Motor and sensor cables leave a housing through its side wall and climb to a shelf on the same wall. They must be covered on the way, as trays are handled nearby.

- Datum: the wall's outer face, x outward; the table's top, z up; y along the wall from the window's middle.
- The table ends at x 25; beyond its edge the space below is free.
- Wall window: 54 wide, 30 high, centre at z 45.
- Shelf: 1.5 mm steel, underside at z 125. Its window is 40 in x and 52 in y, centred at x 31, with an edge strip 1.2 mm wider all round.
- The shelf's flange runs down the wall, 1.5 mm thick with an equal inside bend.
- The cover comes off sideways with the shelf, and the table must not be scratched.
- One 6 mm cable branches off outward at z 30.
- 120 a year.

The wall already closes one side, so a channel needs only three sides, and a foot where the table ends. It is laser-cut from 1.5 mm DC01, folded three times and welded under the shelf, so both leave the wall together.

Outside it is 58 mm wide, which leaves 55 mm within, just enough for the 54.4 mm edge strip of the shelf's window. Its outer wall has its inner face at x 53.5, clear of the strip at x 52.2. The free edges stop 3.5 mm from the housing: 1.5 mm for the shelf's flange, 1.5 mm for the inside of its bend and 0.5 mm of play.

The channel is 124 mm long and ends 1 mm above the table, so it slides off without scraping.

Without that foot it would be open from below beyond the table's edge, 28.5 mm by 55 mm, and the cables would not be covered there. So the outer wall has a tab at its lower end, 48 mm wide and folded inward as far as x 23, 2 mm past the table's edge, with its underside at z 1. That leaves a gap of 3.5 mm at each side, and room for a 1.5 mm relief slot at each end of the fold, 0.5 mm clear of the side folds. It is a third fold, made before the other two.

A 10 mm hole in the outer wall at z 30 lets the branch cable out through a rubber grommet. It is cut with the blank.

The part in CadQuery (millimetres):

```python
"""Duct. Takes the gantry's cables from the housing up to the shelf.

Here x runs inward, with the wall's outer face at x = 25, and z = 0 is the shelf's underside, 125 above the table.
"""

import cadquery as cq

FRAME_TOP = 865
TABLE_T = 10
TABLE_TOP = FRAME_TOP + TABLE_T
COVER = 1.5
HOUSING_X = 75
HOUSING_W = 100
DUCT_W = 58
TRAY_Z = 1000

WALL_X = HOUSING_X - HOUSING_W / 2  # the outside of the left housing
DUCT_X = -30
LAMP_PORT_Z = 905
FOOT_W, FOOT_END = 48, 2  # the table's edge is at x = 0, and the foot reaches 2 over it

near = WALL_X - 2 * COVER - 0.5
low = TABLE_TOP + 1 - TRAY_Z

channel = (
    cq.Workplane("XY", origin=(DUCT_X + COVER, 0, low))
    .box(near - DUCT_X - COVER, DUCT_W - 2 * COVER, -low, centered=(False, True, False))
    .edges("|Z and <X")
    .fillet(COVER)
)
duct = (
    cq.Workplane("XY", origin=(DUCT_X, 0, low))
    .box(near - DUCT_X, DUCT_W, -low, centered=(False, True, False))
    .edges("|Z and <X")
    .fillet(2 * COVER)
    .cut(channel)
)

# room for the foot's fold, with a relief slot at each end
relief = cq.Workplane("XY", origin=(DUCT_X, 0, low)).box(4 * COVER, FOOT_W + 2 * COVER, 6 * COVER)

above_foot = (
    cq.Workplane("XY", origin=(DUCT_X + COVER, 0, low + COVER))
    .box(FOOT_END - DUCT_X - COVER, FOOT_W, 3 * COVER, centered=(False, True, False))
    .edges("|Y and <X and <Z")
    .fillet(COVER)
)
foot = (
    cq.Workplane("XY", origin=(DUCT_X, 0, low))
    .box(FOOT_END - DUCT_X, FOOT_W, 4 * COVER, centered=(False, True, False))
    .edges("|Y and <X and <Z")
    .fillet(2 * COVER)
    .cut(above_foot)
)

lamp_port = cq.Workplane("YZ", origin=(DUCT_X, 0, LAMP_PORT_Z - TRAY_Z)).circle(10 / 2).extrude(COVER)

result = duct.cut(relief).union(foot).cut(lamp_port)
```
